A sprung wheel carrier slides up and down in front of an upright steel plate. In front of the carrier, near each rail, stands a vertical rod that holds the spring's upper end. Design the foot that ties this rod to the plate.

From the bottom of a 42 mm wide groove in the plate, the rod's axis is 71 mm out. The rod ends in an M12 stud 19 mm long, under a 16 mm shoulder that needs a flat seat. The plate is 12 mm thick at the groove and can be drilled; on the bench its back is free.

When the carrier reaches its upper stop, the rod pulls the foot upward with up to 1,330 N. At the lower stop, the carrier's edge lands on the foot's top, 30 to 45 mm out, with about 360 N. A tyre turns 100 mm out from the groove. Indoor floor dirt and damp; 600 a year.

The rod's pull on a 71 mm arm makes 1,330 × 71 = 94 N m at the plate, so the foot is a solid block cut from 20 mm S235. At 40 mm wide its bending stress is about 36 MPa, taken at the heel through the screw holes.

The thickness matters more for the screws. Two M8 screws come from behind the plate into the heel, at mid-thickness. They hold the moment over a lever of only 10 mm, which asks about 4.7 kN from each. Thinner plate would shorten that lever. The threads are 17 mm deep.

The outline is laser-cut, 40 × 87 mm, and fits the groove with 2 mm to spare. It ends 16 mm beyond the rod's axis, which leaves 10 mm of metal round the M12 thread and 13 mm to the tyre. The flat top seats the rod's shoulder and also serves as the carrier's lower stop, so no separate stop is needed. Zinc plating keeps off rust.

The part in CadQuery (millimetres):

```python
"""Rod foot."""

import cadquery as cq

SPINE = 122  # from the vehicle's middle plane to the plate's back
BASE_T = 14
TRACK_DEEP = 2
LUG_T, LUG_TAP, LUG_DRILL = 20, 17, 21  # the block's thickness; thread and drill depth of its screw holes
FOOT_W = 40
FOOT_BOLT = 12
FOOT_NOSE = 16
ROD_D = 12
ROD_Y = 205
GUIDE_AT = SPINE + BASE_T - TRACK_DEEP

FOOT_REACH = ROD_Y - GUIDE_AT


def lug_outline(width, reach, nose):
    """The rod is at the origin, and the heel at y = reach."""
    return (
        cq.Sketch()
        .push([(0, (reach - nose) / 2)])
        .rect(width, reach + nose)
        .reset()
        .vertices("<Y")
        .fillet(nose - 4)
        .reset()
    )


width = FOOT_W
reach = FOOT_REACH
nose = FOOT_NOSE
bolt = FOOT_BOLT
hole = ROD_D

block = (
    cq.Workplane("XY")
    .placeSketch(lug_outline(width, reach, nose))
    .extrude(LUG_T / 2, both=True)
    .cut(cq.Workplane("XY").circle(hole / 2).extrude(LUG_T, both=True))
)
for size, depth in ((8, LUG_TAP), (6.8, LUG_DRILL)):
    block = block.cut(
        cq.Workplane("XZ", origin=(0, reach, 0))
        .pushPoints([(-bolt, 0), (bolt, 0)])
        .circle(size / 2)
        .extrude(depth)
    )

result = block
```
